When a grab's jaw is wide open, a lug on it must land on something solid in the frame. Take the jaw's pivot as the datum. The lug's flat underside comes to rest 71 mm below it and reaches inward to 155 mm. It is 30 mm thick and starts 18 mm from the frame's upright side plate; the tine beside it starts 48 mm from that plate and swings past. A cross plate stands 264.5 mm inward of the pivot. The landing force is 115 kN. All four stops of a grab must bear together although welded frames vary by a millimetre or two. That makes 240 pieces a year.

This is a length of 60 × 40 mm S355 flat bar, sawn square. It lies along the side plate with one end against the cross plate. At 144.5 mm long, its free end is 120 mm from the pivot, so the lug overlaps it by 35 mm.

The 40 mm width leaves 8 mm to the passing tine and covers 22 mm of the lug. The contact pressure is 115,000 / (35 × 22) = 150 MPa, well under the steel's 345 at this thickness.

Machined seats would have to absorb every welding error. A plain block needs none: it is pushed up against its lug once the jaws are in place, then welded there, and all four bear.

The model, in CadQuery:

```python
"""Stop block. Lies along a side plate and butts on the cross plate. It is set against its lug and welded once the jaws are pinned, so that all four stops bear.
The origin is the middle of the top edge at the free end, 120 mm inward of the pivot and 71 mm below it; x points outward, z up"""

import cadquery as cq

PIVOT_X = 452                       # each jaw's pivot, from the middle
PLATE = 15                          # thickness of the cross plate
SPACER_X = 180                      # middle of the cross plate, from the frame's middle
STOP_H, STOP_T, STOP_AT = 60, 40, 120                           # flat bar; its end lies so far inward of the pivot
STOP_L = PIVOT_X - STOP_AT - SPACER_X - PLATE / 2

result = (
    cq.Workplane("XY")
    .box(STOP_L, STOP_T, STOP_H)
    .translate((-STOP_L / 2, 0, -STOP_H / 2))
)
```
